Job: close the top of a robot's elbow, over a motor's tail and a harness that loops up behind it and moves with every roll of the forearm.

The housing below ends in a flat seam, which I use as datum: x runs forward, and the origin is straight above the elbow's axis. The seam's outline is about 200 mm long, from x = −88 to 113, and 90 mm wide. It has M3 threads at (−78, ±24) and (92, ±35). The harness loop rises highest near x = −21, where its outside is 75 mm above the seam. The motor's own leads arch up to about 50 mm near x = 27. Farther forward only low parts remain, under 30 mm.

Dealers take this cover off to reach the harness, so it must lift straight away from the seam with ordinary keys. It sits at the top of the arm, where it gets knocked. Flame-retardant, IP30, 3,000 a year.

The contents call for a deep hood behind and a low one in front. The cover rises to 83.5 mm above the seam at the back, which leaves about 5 mm over the harness loop inside the 2.5 mm skin, and falls to 38 mm at the front. The loop moves and needs that room: with the first arc in `ELBOW` 4 mm lower, only about 1 mm would be left, and it would rub on the hood. The height of that arc doesn't change the seam.

It is moulded in PC-ABS V0 and drawn square to the seam. The flanks lean in by 1.1° from the rim for that, and it lifts off the housing in the same direction. The long edges are rounded by 16 mm against knocks.

All four screws bear on a 2.5 mm floor at the seam, through 3.4 mm holes. In front they sit in round wells, 6.6 mm across. Only 10 mm from the back edge, a well would break through the rear wall, so there I run it out backward as an open notch, which a key reaches easily. Inside, each recess has its own wall, so the hood stays closed. A bead, 0.7 mm proud and 4 mm high, runs round the rim.

CAD program (build123d, mm):

```python
"""Elbow cover."""

import math
from functools import cache
from build123d import *

SKIN = 2.5
DRAFT, LONG_DRAFT = math.tan(math.radians(1.5)), math.tan(math.radians(1.1))
CLEAR = {3: 3.4, 4: 4.5, 5: 5.5}
RIGHT = (0, -1, 0)
ELBOW = [(-45, 100, 36), (-51, 36, 30), (-15, -12, 20), (40, 4, -20), (90, 42, 18), (90, 100, 18), (78, 121, 19)]
ELBOW_HALF = 45
ELBOW_EDGE = 16
SEAM_HEIGHT = 67.5
SEAM_SLOPE = 23
SEAM = Plane.XY.offset(SEAM_HEIGHT).rotated((0, -SEAM_SLOPE, 0))
SEAM_SCREWS = [(-78, 24), (-78, -24), (92, 35), (92, -35)]
SEAM_BEAD, SEAM_BEAD_HEIGHT = 0.7, 4


def tangents(circles, inset=0):
    """For each circle of an outline: where its arc starts, its middle and where it ends."""
    normals = [math.atan2(b[1] - a[1], b[0] - a[0]) - math.acos((a[2] - b[2]) / math.dist(a[:2], b[:2])) for a, b in zip(circles, circles[1:] + circles[:1])]
    arcs = []
    for k, (x, y, r) in enumerate(circles):
        turn = (normals[k] - normals[k - 1]) % math.tau - (math.tau if r < 0 else 0)
        arcs.append([(x + (r - inset) * math.cos(a), y + (r - inset) * math.sin(a)) for a in (normals[k - 1] + turn * f for f in (0, 0.5, 1))])
    return arcs


def outline(circles, inset=0):
    arcs = tangents(circles, inset)
    with BuildSketch() as sketch:
        with BuildLine():
            for arc, following in zip(arcs, arcs[1:] + arcs[:1]):
                ThreePointArc(*arc)
                Line(arc[2], following[0])
        make_face()
    return sketch.face()


def drafted(circles, levels, plane=Plane.XY, first=0, last=0):
    """An outline lofted through levels (height, inset); first and last round the edges of its two ends."""
    with BuildPart() as body:
        loft([plane.offset(z) * outline(circles, inset) for z, inset in levels], ruled=True)
        for radius, (z, _) in ((first, levels[0]), (last, levels[-1])):
            if radius:
                fillet([e for e in body.edges() if abs(plane.to_local_coords(e @ 0.5).Z - z) < 1e-4], radius)
    return body.solid()


def taper(circles, start, end, plane=Plane.XY, inset=0, edge=0, draft=DRAFT):
    """An outline that narrows by the draft from start to end."""
    return drafted(circles, [(start, inset), (end, inset + abs(end - start) * draft)], plane, last=edge)


def profile(points):
    """A polygon; a third number rounds that corner."""
    with BuildSketch() as sketch:
        with BuildLine():
            Polyline(*[p[:2] for p in points], close=True)
        make_face()
        for p in points:
            if len(p) > 2:
                fillet(sketch.vertices().sort_by_distance((*p[:2], 0))[0], p[2])
    return sketch.face()


def turned(points, plane=Plane.XY):
    """A profile (radius, height) revolved about the plane's normal."""
    section = Plane(origin=plane.origin, x_dir=plane.x_dir, z_dir=-plane.y_dir)
    with BuildPart() as body:
        revolve(section * profile(points), Axis(plane.origin, plane.z_dir))
    return body.solid()


def rods(spots, d, start, end, plane=Plane.XY, draft=0, edge=0):
    """Round bosses or holes at spots of a plane, narrowing by the draft from start to end."""
    tip = (d / 2 - abs(end - start) * draft, end, edge)[:3 if edge else 2]
    return [turned([(0, start), (d / 2, start), tip, (0, end)], shifted(plane, *spot)) for spot in spots]


def shifted(plane, x=0, y=0, z=0, turn=0):
    return Plane(plane.location * Pos(x, y, z) * Rot(0, 0, turn))


def cut(shapes):
    add(shapes, mode=Mode.SUBTRACT)


def screw_wells(spots, d, floor, top, plane=Plane.XY, grow=0):
    """The recesses in a cover that take its screw heads."""
    return rods(spots, d + 2 * grow, floor, top, plane, draft=-LONG_DRAFT)


@cache
def elbow_body(inset=0):
    """Housing and cover as one: drafted from the middle for the die, its sides leaning in from the seam for the cover's mould."""
    side = Plane(origin=SEAM.origin + Vector(RIGHT) * (ELBOW_HALF - inset), z_dir=Vector(RIGHT) + SEAM.z_dir * LONG_DRAFT)
    with BuildPart() as body:
        add(taper(ELBOW, 0, 50, Plane.XZ, inset, draft=LONG_DRAFT))
        split(bisect_by=side, keep=Keep.BOTTOM)
        fillet(body.faces().sort_by(Axis.Y)[0].edges(), ELBOW_EDGE - inset)
        mirror(about=Plane.XZ)
    return body.solid()


def elbow_cover_body(inset=0):
    """z = 0 is the seam."""
    with BuildPart() as body:
        add(SEAM.to_local_coords(elbow_body(inset)))
        split(bisect_by=Plane.XY.offset(-inset / 5))
    return body.solid()


def elbow_cover_wells(floor, grow=0):
    """Two notches at the back and two wells at the front"""
    notches = [taper([(x, y, 3.3), (x - 14, y, 3.3)], floor, 70, inset=-grow, draft=-LONG_DRAFT) for x, y in SEAM_SCREWS[:2]]
    return notches + screw_wells(SEAM_SCREWS[2:], 6.6, floor, 70, grow=grow)


def seam_bead():
    """The raised band round the cover's rim."""
    with BuildPart() as bead:
        add(SEAM.to_local_coords(elbow_body(-SEAM_BEAD)))
        split(bisect_by=Plane.XY)
        split(bisect_by=Plane.XY.offset(SEAM_BEAD_HEIGHT), keep=Keep.BOTTOM)
    return bead.solid()


with BuildPart() as room:
    add(elbow_cover_body(SKIN))
    cut(elbow_cover_wells(0, 1.7))
with BuildPart() as cover:
    add([elbow_cover_body(), seam_bead()])
    cut(room.part)
    cut(elbow_cover_wells(SKIN))
    cut(rods(SEAM_SCREWS, CLEAR[3], -1, 5))

result = cover.part
```
